- Upper surface of the left outer wing panel of a camera aircraft with 3.66 m span.
- Datum: the panel's root leading edge; x outboard, y aft.
- Shape: chord 300 at the root, 258 at x = 1180, straight trailing edge; section 12% thick with 3% camber.
- It ends at y = 239, just over the aileron's round nose, which begins at y = 236.4, and meets the lower skin at the nose on the chord plane.
- Underneath: a 2 mm foam lining over most of it, ribs and a rear web. Foam webs keep the flat stretches under 65 mm.
- A latch 9.5 across stands up through it at x = 17.8, y = 88.
- Air load: about 340 N/m² on average at 3 g.
- Hours in full sun; light rain.
- Mass counts: the aircraft is over its target.
- 100 a year.

Because the foam lining carries the panel's stiffness between ribs, the skin only has to be smooth, tight and light. I take 0.5 mm ABS. Over roughly 0.26 m² that is 0.14 kg; a 1 mm sheet would add as much again to this one skin. Bare ABS turns brittle in the sun, so the outside is painted light grey.

The wing tapers along straight lines, so the surface curves in one direction only. The skin can be cut flat by laser, with its opening, and then bent hot to the section. The tight bend at the nose is the critical place.

The front edge stops 0.05 mm short of the chord plane, which leaves a thin bond line to the lower skin. The rear edge is cut straight at y = 239. One 10.1 mm hole clears the latch by 0.3 mm all round. There are no screws: most of the underside is bonded, so air loads of a few hundred pascals spread over lining, ribs and web.

CAD program (CadQuery, mm):

```python
"""Left upper skin. x counts from the aircraft's middle: the panel's root lies at x = 620.2."""

import cadquery as cq

SEAM = 0.05
BREAK = 620
TIP = 1800
ROOT_CHORD, TIP_CHORD = 300, 258
WING_FOIL = (0.12, 0.03, 0.8)  # thickness, camber, half the trailing edge
SKIN = 0.5
PANEL_GAP = 0.2
SPAR_AT = (88, 6.5)
SKIN_END = 239
LATCH_X = 18
LATCH_SOCKET = (9.525, 10.6, 5.556, 8.4)  # diameter, height; width and floor of the slot that keeps the lever in line


def foil_point(foil, chord, u, side, inset=0.0):
    """A point of a four-digit section, from its leading edge; side is 1 above and -1 below."""
    thick, camber, edge = foil

    def point(u):
        half = 5 * thick * (0.2969 * u ** 0.5 - 0.126 * u - 0.3516 * u ** 2 + 0.2843 * u ** 3 - 0.1036 * u ** 4)
        mean = camber / 0.16 * (0.8 * u - u * u) if u < 0.4 else camber / 0.36 * (0.2 + 0.8 * u - u * u)
        return cq.Vector(u * chord, (mean + side * half) * chord + side * edge * u)

    way = (point(u + 1e-5) - point(u - 1e-5)).normalized() if u else cq.Vector(0, side)
    return point(u) + cq.Vector(way.y, -way.x) * (side * inset)


def foil_side(foil, chord, lead, side, inset=0.0):
    return [foil_point(foil, chord, (k / 16) ** 2, side, inset) + cq.Vector(lead, 0) for k in range(17)]


def chord_at(x):
    """The wing's chord and leading edge; its trailing edge is straight."""
    chord = ROOT_CHORD - (ROOT_CHORD - TIP_CHORD) * max(abs(x) - BREAK, 0) / (TIP - BREAK)
    return chord, ROOT_CHORD - chord


OUTER_X = (BREAK + PANEL_GAP, TIP)


def skin_form(x0, x1, side, inset=0.0, beyond=4):
    """One side of the wing, carried on past the chord plane."""
    def profile(x):
        points = foil_side(WING_FOIL, *chord_at(x), side, inset)
        return (
            cq.Workplane("YZ", origin=(x, 0, 0))
            .spline(points, parameters=list(range(len(points))))
            .lineTo(ROOT_CHORD + beyond / 2, -side * beyond)
            .lineTo(points[0].x - beyond / 2, -side * beyond)
            .close()
            .val()
        )

    return cq.Workplane(obj=cq.Solid.makeLoft([profile(x) for x in (x0, x1)], True))


x0, x1 = OUTER_X

limits = cq.Workplane("XY", origin=(x0, -5, SEAM)).box(x1 - x0, SKIN_END + 5, 40 - SEAM, centered=False)

latch_opening = (
    cq.Workplane("XY", origin=(BREAK + LATCH_X, SPAR_AT[0], 0))
    .circle((LATCH_SOCKET[0] + 0.6) / 2)
    .extrude(40, both=True)
)

result = (
    skin_form(x0 - 0.1, x1 + 2, 1)
    .intersect(limits)
    .cut(skin_form(x0 - 0.15, x1 + 3, 1, SKIN, 6))
    .cut(latch_opening)
)
```
